This housing is the elbow of a painting robot. Origin: elbow axis (Y) crosses forearm axis (X).

From −Y:
- reducer, 146 mm pilot, 180 mm flange seated at y −76, twelve M8 on 164 mm;
- joint ring, seated at y −84;
- 52 mm shaft seal on the axis, round a 40 mm cable tube.

Inside:
- 80 mm square motor, 70 mm pilot, four M5 on 90 mm, at x −75.3, z −20.2, face at y −30;
- cable tie at x 0, z 44 and purge nozzle at x −58, z 52, each on an M6 thread with its seat at y −30.

At x 140: a wrist drive whose three 60 mm square motors reach 102 mm inward, centred at (y, z) = (57, 0), (−4, 47), (−4, −47). It needs M6 screws and two 6 mm dowels.

At y 106: a service cover.

Ring, cover and drive take their screw patterns from you. The gear room holds grease, to be changed from outside; the motor room holds purge air. Elbow torque peaks at 630 N·m, and an estimated 340 N·m bends the front face. Keep it light. 400 a year.

Two closed rooms, one for grease and one for four motors, call for a cored casting. At 400 a year that means sand. A356 keeps the moving mass down and casts pressure-tight. The mould parts on the widest line, at y 20, and walls are 7 mm, with a 6 mm floor between the two rooms.

All seats are milled from three sides. Reducer pilot and seal bore are cut from the reducer's side, the motor pilot through the open hatch. The two pilots set the 78 mm gear centres, so their places are toleranced. Two of the motor's M5 threads run through into the gear room, and the cable tie's M6 hole stops 1 mm short of it, less than its drill's point. All three screws go in with thread sealant, which keeps the grease out of the motor room.

The front wall is left 17 mm thick, enough for M6 threads 13 mm deep. A T-shaped window is milled through it for the three motors. One dowel hole is round and the other a slot pointing at it, so the pair locates without fighting over its spacing.

Thirteen M8 threads hold the ring and eight M6 the cover. The cover's hole at x 48, z 0 is drilled 13.5 mm deep, but the wall alone is 13 mm thick there, and purge air would leak out past the screw. So a pad 4 mm thick is cast inside it, which leaves 2 mm of metal under the drill's point and clears the wrist motor by 2 mm. Two M10 × 1 plugs on opposite sides of the gear room serve as filler and drain. An M8 boss takes a lifting eye. A standard eye's thread is 13 mm long, so on a boss 10 mm high with a thread as deep, its 20 mm collar would stand 3 mm proud of a top that is flat over only 16 mm. The boss is therefore 16 mm high, with a milled top 22 mm across and a thread 16 mm deep.

The part in build123d (millimetres):

```python
"""Elbow housing."""

import math
from functools import cache
from types import SimpleNamespace as Sizes
from build123d import *

SHOULDER_X, SHOULDER_Z = 150, 486.5
PITCH = {3: 0.5, 4: 0.7, 5: 0.8, 6: 1, 8: 1.25, 10: 1.5, 12: 1.75, 16: 2}
PLUG_THREAD = 14
DRAFT = 1.5


def polar(radius, angle, x=0, y=0):
    return (x + radius * math.cos(math.radians(angle)), y + radius * math.sin(math.radians(angle)))


def bolt_circle(diameter, count, start=0, x=0, y=0):
    return [polar(diameter / 2, start + 360 * k / count, x, y) for k in range(count)]


def box_outline(u0, u1, v0, v1, r):
    return [(u1 - r, v0 + r, r), (u1 - r, v1 - r, r), (u0 + r, v1 - r, r), (u0 + r, v0 + r, r)]


def grown(outline, by):
    return [(u, v, r + by) for u, v, r in outline]


def both_sides(points):
    return [*points, *((u, -v, *rest) for u, v, *rest in reversed(points) if v)]


MOTOR_80 = Sizes(side=80, length=125, flange=7, pilot=70, pilot_h=3, circle=90, m=5, shaft=19, shaft_l=29, key=6, rotor=(46, 50))
SMALL = Sizes(output=120, out_circle=80, out_m=8, out_depth=16, dowel=(6, 20), recess=55, flange=180, circle=164, m=8, pilot=146, flange_at=36, seat=46, end=58,
              hub=62, hub_end=62, hub_circle=53, hub_m=4, bore=44, tube=40, tube_bore=35, liner=32, ring_face=22, ring_seat=38, chamber=61, wall=80, motor_at=92,
              flange_gap=2, pilot_gap=0.08, motor_bore=61, module=1.5, pinion=26, wheel=78, face=13, pinion_hub=34, set_m=6, tube_seal=(40, 52, 7), seal=(120, 140, 10), o_ring=50, motor=MOTOR_80, ratio=36.57)
TIE_PAD = 26
TIES = [(-168, 50), (50, 578), (0, 44)]  # cable ties; only the last one's seat is in this housing
DECK_PLUGS, DECK_PLUG_Z = [(136, 25), (-60, -124)], 199
SHOULDER_PLUGS = Sizes(angles=(-60, 25), radius=163, y=-69)
AXIS_3_FACE = -122
ELBOW = [(190, -43, 52), (190, 47, 52), (-128, 60, 53), (-152, 22, 53), (-140, -32, 53), (-102, -76, 53)]
ELBOW_Y, ELBOW_WALL, ELBOW_FRONT = (-58, 20, 100), 7, 140  # far side, widest line, near side
ELBOW_RING = [(0, 0, 110), (-92, -25, 68)]
ELBOW_EYE = (-135, 75)
ELBOW_EYE_TOP = -74  # milled for the 20 mm collar of an M8 lifting eye, whose thread is 13 mm long
ELBOW_RIB = (-176, 36)
ELBOW_RING_BOLTS = [*(polar(100, a) for a in (-90, -55, -20, 20, 55, 90, 122)), (-93, 50), *(polar(58, a, -92, -25) for a in (135, 175, 215, 255)), (-55, -91)]
ELBOW_HATCH = [(5, -42, 35), (5, 45, 35), (-128, 55, 35), (-148, 22, 35), (-136, -30, 35), (-100, -68, 35)]
HATCH_SEAT = 106
HATCH_SCREWS = [(48, 0), (30, 80), (-55, 93), (-150, 93), (-191, 20), (-170, -58), (-100, -112), (28, -79)]
MOTOR_3_ANGLE, NOZZLE_AT, ELBOW_PLUGS = 195, (-58, 52), Sizes(angles=(-105, 75), radius=110, y=-64)
WINDOW_DEPTH = 21
ELBOW_WINDOW = both_sides([(-36, -79, 7), (28, -79, 7), (28, -32, 3), (89, -32, 7)])
CASE_SCREWS, CASE_DOWELS = both_sides([(84, 48), (36, 85), (-46, 89)]), [(60, 68), (-10, -89)]
DOWEL_SLOT = [(*(b + side * (a - b) / math.dist(*CASE_DOWELS) for a, b in zip(*CASE_DOWELS)), 3) for side in (-1, 1)]
CASE_PLUGS = Sizes(angles=(-45, 135), radius=72, x=185)
WRIST_R = 57
CHEEK_R = 48
PINION_KEY = 110
TILT_R = 33


def at_x(x):
    """Sketch plane (y, z), looking along +x."""
    return Plane.YZ.offset(x)


def at_y(y):
    """Sketch plane (x, z); its normal is -y."""
    return Plane.XZ.offset(-y)


def at_z(z):
    return Plane.XY.offset(z)


def band(outline):
    """The face inside a band drawn counter-clockwise round circles; a negative radius is an inside corner."""
    if len(outline) == 1:
        return Face(Wire.make_circle(outline[0][2], Plane(origin=(*outline[0][:2], 0))))
    runs = []
    for (u, v, r), (p, q, s) in zip(outline, [*outline[1:], outline[0]]):
        out = math.degrees(math.atan2(q - v, p - u) - math.acos((r - s) / math.hypot(p - u, q - v)))
        runs.append((out, polar(r, out, u, v), polar(s, out, p, q)))
    edges = []
    for (u, v, r), (before, _, a), (after, b, c) in zip(outline, [runs[-1], *runs], runs):
        swept = (after - before) % 360 if r > 0 else -((before - after) % 360)
        edges += [Edge.make_three_point_arc(a, polar(r, before + swept / 2, u, v), b), Edge.make_line(b, c)]
    return Face(Wire(edges))


def polygon(corners, broken=0):
    """A face through corners (u, v) or (u, v, radius); the sharp outside corners off the axis are chamfered by broken."""
    points = [Vector(*c[:2]) for c in corners]
    sense = sum(a.cross(b).Z for a, b in zip(points, [*points[1:], points[0]]))
    turns = []
    for k, (corner, here) in enumerate(zip(corners, points)):
        back, on = points[k - 1] - here, points[(k + 1) % len(points)] - here
        half = math.radians(back.get_angle(on)) / 2
        if len(corner) > 2:
            reach, middle = corner[2] / math.tan(half), (back.normalized() + on.normalized()).normalized()
            turns.append([here + back.normalized() * reach, here + middle * corner[2] * (1 / math.sin(half) - 1), here + on.normalized() * reach])
        elif broken and here.X and half < 0.9 and on.cross(back).Z * sense > 0 and min(back.length, on.length) > 2.2 * broken:
            turns.append([here + back.normalized() * broken, here + on.normalized() * broken])
        else:
            turns.append([here])
    if sense < 0:
        turns = [turn[::-1] for turn in reversed(turns)]
    edges = []
    for turn, following in zip(turns, [*turns[1:], turns[0]]):
        if len(turn) > 1:
            edges.append(Edge.make_three_point_arc(*turn) if len(turn) == 3 else Edge.make_line(*turn))
        edges.append(Edge.make_line(turn[-1], following[0]))
    return Face(Wire(edges))


def prism(face, plane, start, end):
    return Solid.extrude(plane(start) * face, plane(end).origin - plane(start).origin)


def rod(diameter, plane, start, end, at=(0, 0)):
    way = plane(end).origin - plane(start).origin
    return Solid.make_cylinder(diameter / 2, way.length, Plane(plane(start).from_local_coords(at), x_dir=plane(start).x_dir, z_dir=way))


def rods(diameter, plane, start, end, points):
    return [rod(diameter, plane, start, end, at) for at in points]


def tapped(m, plane, start, end, points):
    """Blind threads from start to end, with the core hole 2.5 pitches deeper."""
    return rods(m, plane, start, end, points) + rods(m - PITCH[m], plane, end, end + math.copysign(2.5 * PITCH[m], end - start), points)


def edges_on(solid, plane):
    return [e for e in solid.edges() if all(abs(plane.to_local_coords(e @ t).Z) < 1e-4 for t in (0, 0.4, 1))]


def drafted(outline, plane, start, end, edge=0, draft=DRAFT):
    """A block that narrows from start to end by its draft, with its far edge rounded."""
    far = grown(outline, -abs(end - start) * math.tan(math.radians(draft)))
    block = Solid.make_loft([plane(start) * band(outline).outer_wire(), plane(end) * band(far).outer_wire()], ruled=True)
    return block.fillet(edge, edges_on(block, plane(end))) if edge else block


def ridged(plane, low, high, swap=False, reach=500):
    """A slab whose two faces fall away by the draft on both sides of the parting."""
    fall = min(reach * math.tan(math.radians(DRAFT)), (high - low) / 2 - 1)
    reach = fall / math.tan(math.radians(DRAFT))
    corners = [(0, low), (reach, low + fall), (reach, high - fall), (0, high), (-reach, high - fall), (-reach, low + fall)]
    return prism(polygon([c[::-1] for c in corners] if swap else corners), plane, -1000, 1000)


def cut(*solids):
    add(list(solids), mode=Mode.SUBTRACT)


def lead_in(diameter, plane, mouth, inward, at=(0, 0), size=0.5):
    """The chamfer at the mouth of a bore."""
    way = plane(mouth + inward).origin - plane(mouth).origin
    return Solid.make_cone(diameter / 2 + size, diameter / 2 - size, 2 * size, Plane(plane(mouth).from_local_coords(at), x_dir=plane(mouth).x_dir, z_dir=way))


def radial(plane, radius, angle, centre=(0, 0)):
    """A frame on a round wall, looking outward."""
    return Plane(plane.from_local_coords(polar(radius, angle, *centre)), x_dir=plane.z_dir, z_dir=plane.from_local_coords(polar(1, angle)) - plane.origin)


def grease_holes(m, mouths):
    """The thread for a taper plug under each mouth (frame, depth), and its core hole on into the gear room."""
    return [frame * rod(d, at_z, 5, -end) for frame, depth in mouths for d, end in ((m, PLUG_THREAD), (m - 1, depth))]


def slab(x0, x1, y0, y1, z0, z1):
    return Solid.make_box(x1 - x0, y1 - y0, z1 - z0, Plane(origin=(x0, y0, z0)))


def gear_centres(joint):
    return joint.module * (joint.pinion + joint.wheel) / 2


MOTOR_3_AT = polar(gear_centres(SMALL), MOTOR_3_ANGLE)
SHOULDER = (SHOULDER_X, SHOULDER_Z)
GREASE_MOUTHS = {  # frame and depth
    "Turret": [*((Plane((*at, DECK_PLUG_Z)), 24) for at in DECK_PLUGS), *((radial(at_y(SHOULDER_PLUGS.y), SHOULDER_PLUGS.radius, a, SHOULDER), 20) for a in SHOULDER_PLUGS.angles)],
    "Elbow housing": [(radial(at_y(ELBOW_PLUGS.y), ELBOW_PLUGS.radius, a), 45) for a in ELBOW_PLUGS.angles],
    "Gear case": [(radial(at_x(CASE_PLUGS.x), CASE_PLUGS.radius, a), 20) for a in CASE_PLUGS.angles],
    "Wrist body": [*((radial(at_x(-PINION_KEY), WRIST_R - 0.3, a), 39) for a in (-90, 90)), *((radial(at_y(y), CHEEK_R - 0.3, a), 20) for y in (-40, 40) for a in (-60, 60))],
    "Tilt housing": [(radial(at_y(0), TILT_R - 0.3, a), 20) for a in (-90, 90)],
}


def motor_pad(joint, at, more=0):
    half = joint.motor.side / 2 + 2 + more
    return box_outline(at[0] - half, at[0] + half, at[1] - half, at[1] + half, 12 + more)


def gear_bores(j):
    """Diameter and depth of the bores for a reducer's flange, its pilot, the tube's seal and the tube."""
    return [(j.flange + j.flange_gap, j.seat), (j.pilot + j.pilot_gap, j.chamber + 1), (j.tube_seal[1], j.motor_at - 3), (j.tube + 4, j.motor_at + 5)]


def gear_seats(joint, plane, face, centre, motor_at, tie):
    """All that is machined into a housing for one reducer, its motor and its cable tube."""
    j, top = joint, face + joint.motor_at
    cut(prism(band(motor_pad(j, motor_at, 0.5)), plane, top, top + 5), rod(TIE_PAD + 2, plane, top, top + 5, tie))
    cut(*(rod(d, plane, face, face + depth, centre) for d, depth in gear_bores(j)), lead_in(j.pilot + j.pilot_gap, plane, face + j.seat, 1, centre))
    cut(rod(j.motor.pilot, plane, top + 1, face + j.motor_bore, motor_at), lead_in(j.motor.pilot, plane, top, -1, motor_at))
    cut(*tapped(j.m, plane, face + j.seat, face + j.chamber + 2, bolt_circle(j.circle, 12, 0, *centre)),
        *tapped(j.motor.m, plane, top, face + j.wall - 1, bolt_circle(j.motor.circle, 4, 45, *motor_at)), *tapped(6, plane, top, top - 8.5, [tie]))


def elbow_body(inset, front):
    far, parting, near = ELBOW_Y
    halves = [drafted(grown(ELBOW, -inset), at_y, parting, far + inset, 12 - inset), drafted(grown(ELBOW, -inset), at_y, parting, near - inset, 48 - inset)]
    return (halves[0].fuse(halves[1]) & Pos(0, parting, 0) * ridged(at_z, -400, front, swap=True)).solid()


@cache
def elbow_outside():
    """The elbow housing's skin as poured; it parts on its widest line."""
    with BuildPart() as elbow:
        add(elbow_body(0, ELBOW_FRONT + 4))
        add(drafted(grown(ELBOW_RING, 3), at_y, ELBOW_Y[1], AXIS_3_FACE + SMALL.ring_seat - 3))
        add(drafted(grown(ELBOW_HATCH, 19), at_y, ELBOW_Y[1], HATCH_SEAT + 3, draft=1.1))
        add([drafted([(*ELBOW_EYE, 12.8)], at_y, ELBOW_Y[0] + 4, ELBOW_EYE_TOP - 3, 2, draft=5), drafted([(*ELBOW_EYE, 4), (*ELBOW_RIB, 4)], at_y, ELBOW_Y[0] + 4, ELBOW_Y[0] - 6, 2, draft=5)])
    return elbow.part


@cache
def elbow_room():
    """Motor room and gear room."""
    j, face = SMALL, AXIS_3_FACE
    with BuildPart() as room:
        add(elbow_body(ELBOW_WALL, ELBOW_FRONT - 17))
        cut(drafted([(*HATCH_SCREWS[0], 10)], at_y, HATCH_SEAT - 11, HATCH_SEAT - 17, draft=5))  # a pad inside the wall, which is thinner here than the screw's hole is deep
        add(drafted(grown(ELBOW_HATCH, 0.5), at_y, HATCH_SEAT + 20, 30))
        cut(prism(band([(0, 0, 92), (*MOTOR_3_AT, 50)]), at_y, -70, face + j.wall + 6))
        cut(prism(band(motor_pad(j, MOTOR_3_AT)), at_y, -70, face + j.motor_at + 2), rod(64, at_y, -70, face + j.motor_at - 0.5), *rods(TIE_PAD, at_y, -70, face + j.motor_at + 2, [TIES[2], NOZZLE_AT]))
        add([rod(j.flange - 4, at_y, face + 10, face + j.seat - 3), rod(j.pilot - 6, at_y, face + 20, face + j.wall), rod(j.tube - 4, at_y, face + 30, 0),
             rod(j.motor.pilot - 6, at_y, face + j.motor_bore + 3, 0, MOTOR_3_AT)])
    return room.part


def dowel_seats(start, end):
    return rod(6, at_x, start, end, CASE_DOWELS[0]), prism(band(DOWEL_SLOT), at_x, start, end)


ring_seat, floor = AXIS_3_FACE + SMALL.ring_seat, AXIS_3_FACE + SMALL.motor_at
with BuildPart() as elbow:
    add(elbow_outside())
    cut(elbow_room())
    cut(slab(ELBOW_FRONT, 300, -200, 200, -200, 200), slab(-300, 300, -200, ring_seat, -200, 200), slab(-300, 300, HATCH_SEAT, 200, -200, 200))
    gear_seats(SMALL, at_y, AXIS_3_FACE, (0, 0), MOTOR_3_AT, TIES[2])  # two motor screws and the cable tie's go in with thread sealant: their holes reach the gear room
    cut(rod(TIE_PAD + 2, at_y, floor, floor + 5, NOZZLE_AT), *tapped(6, at_y, floor, floor - 7, [NOZZLE_AT]), *grease_holes(10, GREASE_MOUTHS["Elbow housing"]),
        rod(26, at_y, ELBOW_EYE_TOP, ELBOW_EYE_TOP - 5, ELBOW_EYE), *tapped(8, at_y, ELBOW_EYE_TOP, ELBOW_Y[0], [ELBOW_EYE]))
    cut(prism(polygon(ELBOW_WINDOW), at_x, ELBOW_FRONT - WINDOW_DEPTH, ELBOW_FRONT))
    cut(*tapped(8, at_y, ring_seat, ring_seat + 16, ELBOW_RING_BOLTS), *tapped(6, at_y, HATCH_SEAT, HATCH_SEAT - 11, HATCH_SCREWS),
        *tapped(6, at_x, ELBOW_FRONT, ELBOW_FRONT - 13, CASE_SCREWS), *dowel_seats(ELBOW_FRONT, ELBOW_FRONT - 10))

result = elbow.part
```
